Background: a robot joint has a hollow motor in a round casing. This part closes the casing's rear, holds the rear shaft bearing and carries brake and electronics. Datum: the casing's rear face and the axis; angles from the wire exit, counterclockwise seen from the rear.

- Casing bore 85.08 mm; housing round it 111 mm.
- Bearing 42 mm outside, 7 mm wide, from 4.2 mm in front of the datum to 2.8 mm behind it. Its outer ring is bonded in with retaining compound. Leave it 0.2 mm of end room.
- Four M3 tie screws on radius 50 mm, from 45°.
- Brake and board stand on a plane 4 mm behind the datum.
- Three M3 standoffs on radius 47 mm at 60°, 180° and 300°.
- Brake solenoid at 100°, its front at radius 29 mm; two M2 screws 5 mm further out, 16 mm apart. Its pin takes about 100 N sideways.
- Motor wires leave at 0°, outside radius 36 mm. The joint's four supply and data wires come up at the same angle, between casing and housing.
- 100 a year.

Bearing seat and casing pilot must share one axis, so this is a turned disc. 6061 is light and takes the small threads.

The disc is 108 mm across, inside the 111 mm housing, and 4 mm thick to put its rear face on the mounting plane. A step 2 mm deep enters the casing. At 84.96 mm across, its 0.12 mm of play would let the bearing sit 0.06 mm off the motor's axis, which is too loose for a shaft bearing. So the step is 85.04 mm across, which leaves 0.04 mm of play and keeps the bearing seat within 0.02 mm of that axis. That step also thickens the middle to 6 mm, which gives depth for the bearing. Two M2 threads in it hold the solenoid against 100 N.

The bearing seat is 42.04 mm in diameter and 5 mm deep. Behind it a 1 mm lip narrows the hole to 38.4 mm. The lip starts 3.0 mm behind the datum, which leaves the 0.2 mm of end room.

The wire exit is a slot 12 mm wide, open at the rim, so the motor wires are laid in from the side and the supply and data wires pass outside the casing. Tie screws get 3.4 mm clearance holes; standoffs and solenoid get threads.

CAD program (FreeCAD, mm):

```python
"""Medium rear flange. z runs rearward along the axis: the casing's rear face is at z = 103.8, and the wire exit is toward +x."""

import FreeCAD as App
import Part
from FreeCAD import Vector

SLIP = 0.04
TIE_SCREWS = 4
POSTS, POST_ANGLE = 3, 60  # standoffs under the board and the cap
BRAKE_ANGLE = 100
SEAL_W = 4  # lip seals
PLATE_T = 4  # rear flange
SLOT_W = 12  # way for the wires past rear flange and board

r = 60  # barrel
bolt_r = 50
boss_z = 25  # the flexspline's screwed face
cup = 37.8  # its length
motor = (85, 58, 46, 17)  # stator, air gap and rotor bore diameters, stack length
winding = 5
ball_size = (30, 42)  # shaft bearings: bore, outside
tie = (3, 35)  # tie screws: thread, length
plate_r = 54  # rear flange
star_r = 27
post_r = 47  # circle of the cap screws

gear_z = boss_z + cup  # rear face of the circular spline
front_ball_z = gear_z + 1 + SEAL_W
floor_z = front_ball_z + 5
stack_z = floor_z + 1 + winding
plate_z = stack_z + motor[3] + winding + 3
deck_z = plate_z + PLATE_T
slot_x = motor[0] / 2 - 6.5

CLEAR = {2: 2.4, 3: 3.4, 4: 4.5, 5: 5.5, 6: 6.6, 8: 9, 10: 11}
AXIS = Vector(0, 0, 1)


def outline(*points):
    """A half section (radius, z) to revolve. A third number breaks that corner by so much."""
    corners = []
    for k, p in enumerate(points):
        here = Vector(p[0], 0, p[1])
        beside = [Vector(q[0], 0, q[1]) for q in (points[k - 1], points[(k + 1) % len(points)])]
        corners += [here + (q - here).normalize() * p[2] for q in beside] if len(p) > 2 else [here]
    return Part.Face(Part.makePolygon(corners + [corners[0]]))


def turned(*points):
    return outline(*points).revolve(Vector(0, 0, 0), AXIS, 360)


def bored(d, depth, places):
    return [Part.makeCylinder(d / 2, depth, place - Vector(0, 0, depth)) for place in places]


def circle(r, z, count, start=0):
    return [App.Rotation(AXIS, start + 360 * k / count).multVec(Vector(r, 0, z)) for k in range(count)]


def tie_places(z):
    return circle(bolt_r, z, TIE_SCREWS, 180 / TIE_SCREWS)


def post_places(z):
    return circle(post_r, z, POSTS, POST_ANGLE)


def wire_slot(z, depth):
    slot = Part.makeBox(r, SLOT_W, depth, Vector(slot_x, -SLOT_W / 2, z - depth))
    upright = [e for e in slot.Edges if e.BoundBox.ZLength > depth / 2]
    return slot.makeFillet(3.5, upright)


def solenoid_places(z):
    turn = App.Rotation(AXIS, BRAKE_ANGLE)
    return [turn.multVec(Vector(star_r + 2 + x, y, z)) for x, y in SOLENOID_EARS]


SOLENOID_EARS = [(5, -8), (5, 8)]

pilot, ball = (motor[0] + SLIP) / 2, (ball_size[1] + SLIP) / 2  # the casing's bore is 2 * SLIP wider than the stator
flange = turned((ball, plate_z - 2, 0.4), (pilot, plate_z - 2, 0.4), (pilot, plate_z), (plate_r, plate_z, 0.4), (plate_r, deck_z, 0.4),
                (ball_size[1] / 2 - 1.8, deck_z), (ball_size[1] / 2 - 1.8, deck_z - 1), (ball, deck_z - 1))
cuts = [wire_slot(deck_z, PLATE_T + 2)]
cuts += bored(CLEAR[tie[0]], PLATE_T + 2, tie_places(deck_z))
cuts += bored(3, PLATE_T + 2, post_places(deck_z))
cuts += bored(2, PLATE_T + 2, solenoid_places(deck_z))

result = flange.cut(cuts).removeSplitter()
Part.show(result)
```
